In a desktop robot, this link runs from the shoulder's output to the elbow's drive. The two axes are parallel and 200 mm apart; y runs along them.

- Shoulder output: a hub 70 mm across, from y = 62 to 72. It has six radial M4 threads at y = 66, the first turned 20° from the link's length.
- A fixed cover band, bore 78.9 mm, surrounds that joint up to y = 71.5. Screw heads behind the hub reach y = 53. Touch neither. The band goes on last. A slot in it, on the arm's rear from y = 59.75 to 65.75, must show a dot on this link at the joint's zero.
- Elbow drive: body 56 mm across, inserted toward +y until its 70 mm flange rests at y = 53. Six M3 on a 63 mm circle; a 2.5 mm dowel on the side away from the shoulder. With its leads it reaches y = 120.
- The harness and its plugs lie inside.
- The forearm folds across the link's middle, and reaches y = 85.
- Peak torque: 45 N m at the shoulder, 25 at the elbow.
- Nothing beyond y = 150.
- 1,500 a year, handled by pupils.

The link is a hollow limb that bends outward from the hub and back to the elbow's drive. A cutter hardly reaches such a room, so it is cast in A356 in a gravity die, over a sand core held through both mouths. Seats and threads are machined afterwards.

Its middle is 80 mm wide and 46 deep with a 3 mm wall. Taken as an ellipse, 45 N m gives 45,000 × 40 / 360,000 = 5 MPa, so the wall is set by casting. The outer face lies at up to y = 135, so that the room inside clears the drive's leads. The inner face, at y = 89, stays 4 mm clear of the forearm.

A sleeve, 78 mm outside and 4 thick, slides over the hub and stops on a 2 mm ledge. It runs 0.45 mm inside the band and ends at y = 59, clear of the screw heads. Six countersunk M4 each carry 45 / 0.035 / 6 = 214 N.

The elbow's drive sits in a 56 mm bore, 10 deep.

The model, in CadQuery:

```python
"""Upper arm. J2 is the shoulder and J3 the elbow; z runs from J2 to J3."""

import math
import cadquery as cq

UPPER_ARM_L = 200
LIMB_D = 80
WALL = 3
J2_SEAM = 72
J3_SEAM = 53
BAND_WIDTH = 37
UNDER_BAND_D = 78
MARK_L = 6
DOT_D, DOT_DEPTH = 1.2, 0.6  # zero dots under the bands' slots
BAND_Y = J2_SEAM - BAND_WIDTH
ROUND = 0.552
UPPER_ARM = [(J2_SEAM, 40, J2_SEAM, -40, 40, ROUND), (76, 40, 88, -40, 40, ROUND), (84, 40, 117, -40, 40, ROUND), (89, 47, 134, -18, 40, 0.58),
             (89, 70, 135, 40, 40, 0.6), (89, 100, 135, 100, 40, 0.6), (89, 130, 135, 160, 40, 0.6), (89, 150, 133, 215, 40, 0.58),
             (80, 160, 111, 240, 40, ROUND), (66, 160, 78, 240, 40, ROUND), (J3_SEAM, 160, J3_SEAM, 240, 40, ROUND)]
STEPS = 20  # between the sections of one stretch of the skin

BODY_D = 56
SEAT_PCD = 63
SEAT_Z = -16
SEAT_L = 10
DOWEL_D = 2.5
HUB_D = 70
HUB_T = 10
SKIRT_END = -3
SKIRT_SCREW_R = 38.6
SKIRT_SCREW_Z = 4
J2_CLOCK = 20  # degrees: the skirt screws of J2 are turned so far, so that drill and driver pass beside the far end of the upper arm
POINT = 140


def frame(origin, z, x):
    return cq.Location(cq.Plane(origin=origin, xDir=x, normal=z))


def pos(x, y, z):
    return cq.Location(cq.Vector(x, y, z))


def turn(axis, angle):
    return cq.Location(cq.Vector(0, 0, 0), cq.Vector(*axis), angle)


SEAT = frame((0, J3_SEAM + SEAT_Z, UPPER_ARM_L), (0, -1, 0), (0, 0, -1))
HUB = frame((0, J2_SEAM - HUB_T, 0), (0, 1, 0), (0, 0, 1)) * turn((0, 0, 1), J2_CLOCK)
BAND = frame((0, BAND_Y, 0), (0, 1, 0), (-1, 0, 0))  # x points to the slots


def circle(pcd, count, start=0.0):
    return [(pcd / 2 * math.cos(a), pcd / 2 * math.sin(a)) for a in (math.radians(start + 360 * k / count) for k in range(count))]


def turned(points):
    """A solid of revolution about z from an outline of (r, z)."""
    return cq.Workplane("XZ").polyline(points).close().revolve(360, (0, 0), (0, 1)).val()


def blind_hole(d, depth, drill_d, drill_depth):
    """A hole that enters along -z, with the deeper pilot of its drill."""
    pilot = [(drill_d / 2, -depth), (drill_d / 2, -drill_depth)] if drill_depth > depth else []
    tip = -drill_depth - drill_d / 2 / math.tan(math.radians(POINT / 2))
    return turned([(0, 0.5), (d / 2, 0.5), (d / 2, -depth), *pilot, (0, tip)])


def sunk_hole(d, depth, sink):
    """A through hole with a countersink."""
    r, mouth = d / 2, sink / 2
    return turned([(0, 1), (mouth + 1, 1), (r, r - mouth), (r, -depth - 0.1), (0, -depth - 0.1)])


def control_ring(row):
    """Control points of one section: four quarters round it, from the inner rail to the outer and back."""
    u0, v0, u1, v1, half, full = row
    centre = cq.Vector((u0 + u1) / 2, (v0 + v1) / 2, 0)
    reach = cq.Vector((u1 - u0) / 2, (v1 - v0) / 2, 0)
    side = cq.Vector(0, 0, half)
    ways = [reach * -1, side, reach, side * -1, reach * -1]
    points = [p for a, b in zip(ways, ways[1:]) for p in (a, a + b * full, b + a * full)]
    plane = cq.Plane.named("YZ")
    return [plane.toWorldCoords(centre + p) for p in [*points, reach * -1]]


def inset(rows, wall):
    """The rows of the room inside a wall: both rails move in, square to themselves, and run a little past the ends."""
    across = cq.Vector(rows[0][2] - rows[0][0], rows[0][3] - rows[0][1], 0)
    rails = []
    for i, way in ((0, 1), (2, -1)):
        rail = [cq.Vector(r[i], r[i + 1], 0) for r in rows]
        legs = [(b - a).normalized() for a, b in zip(rail, rail[1:])]
        side = cq.Vector(0, 0, way * math.copysign(1, legs[0].cross(across).z))
        moved = [p + side.cross(a + b) * (wall / (1 + a.dot(b))) for p, a, b in zip(rail, [legs[0], *legs], [*legs, legs[-1]])]
        rails.append([moved[0] - legs[0] * 0.2, *moved[1:-1], moved[-1] + legs[-1] * 0.2])
    return [(a.x, a.y, b.x, b.y, r[4] - wall, r[5]) for a, b, r in zip(*rails, rows)]


def ring_wire(ring):
    """The closed curve of four quarters that a ring of control points describes."""
    return cq.Wire.assembleEdges([cq.Edge.makeBezier(ring[k:k + 4]) for k in (0, 3, 6, 9)])


def skin(rings):
    """The four side faces of one stretch, whose sections follow a cubic curve from the first ring to the last."""
    sections = []
    for k in range(STEPS + 1):
        t = k / STEPS
        w = ((1 - t) ** 3, 3 * t * (1 - t) ** 2, 3 * t ** 2 * (1 - t), t ** 3)
        sections.append(ring_wire([a * w[0] + b * w[1] + c * w[2] + d * w[3] for a, b, c, d in zip(*rings)]))
    # the sides come first, the ends after them
    return [face.copy() for face in cq.Solid.makeLoft(sections).Faces()[:4]]


def limb(rows):
    """A smooth solid. It starts and ends on the first and last row and flows past the others as a cubic spline."""
    rings = [control_ring(r) for r in rows]

    def mix(a, b, t):
        return [p + (q - p) * t for p, q in zip(a, b)]

    thirds = [(mix(a, b, 1 / 3), mix(a, b, 2 / 3)) for a, b in zip(rings, rings[1:])]
    knots = [rings[0], *(mix(a[1], b[0], 0.5) for a, b in zip(thirds, thirds[1:])), rings[-1]]
    faces = [face for a, t, b in zip(knots, thirds, knots[1:]) for face in skin((a, *t, b))]
    ends = [cq.Face.makeFromWires(ring_wire(ring)) for ring in (rings[0], rings[-1])]
    return cq.Solid.makeSolid(cq.Shell.makeShell(faces + ends))


# The sleeve that slides over an output hub, with a ledge to stop on
r = HUB_D / 2
skirt = turned([(r, HUB_T), (r, SKIRT_END + 0.5), (r + 0.5, SKIRT_END), (UNDER_BAND_D / 2, SKIRT_END), (UNDER_BAND_D / 2, HUB_T),
                (r + 3, HUB_T), (r + 3, HUB_T + 0.8), (r + 0.5, HUB_T + 3), (r - 2, HUB_T + 3), (r - 2, HUB_T)])

# The ring that takes a drive
seat_r = (LIMB_D - WALL) / 2
seat = turned([(BODY_D / 2, SEAT_Z - SEAT_L), (BODY_D / 2, SEAT_Z - 0.5), (BODY_D / 2 + 0.5, SEAT_Z), (seat_r, SEAT_Z), (seat_r, SEAT_Z - SEAT_L - 4)])

# M3 threads and a dowel in the seat
tap = blind_hole(3, 7, 2.5, 7.85)
ream = blind_hole(DOWEL_D + 0.03, 4, 2.3, 4.6)
holes = [tap.moved(SEAT * pos(x, y, SEAT_Z)) for x, y in circle(SEAT_PCD, 6, 30)]
holes += [ream.moved(SEAT * pos(x, y, SEAT_Z)) for x, y in circle(SEAT_PCD, 1, 180)]

# M4 countersunk screws round the skirt
screw = sunk_hole(4.5, 4.5, 9)
outward = turn((0, 1, 0), 90)
holes += [screw.moved(HUB * turn((0, 0, 1), 60 * k) * pos(SKIRT_SCREW_R, 0, SKIRT_SCREW_Z) * outward) for k in range(6)]

# The dot that shows in the second slot at zero
dot = blind_hole(DOT_D, DOT_DEPTH, DOT_D, DOT_DEPTH)
holes.append(dot.moved(BAND * pos(UNDER_BAND_D / 2, 0, BAND_WIDTH * 3 / 4 - MARK_L / 4) * outward))

result = (
    cq.Workplane(obj=limb(UPPER_ARM))
    .cut(cq.Workplane(obj=limb(inset(UPPER_ARM, WALL))))
    .union(cq.Workplane(obj=skirt.moved(HUB)))
    .union(cq.Workplane(obj=seat.moved(SEAT)))
    .cut(cq.Workplane(obj=cq.Compound.makeCompound(holes)))
)
```
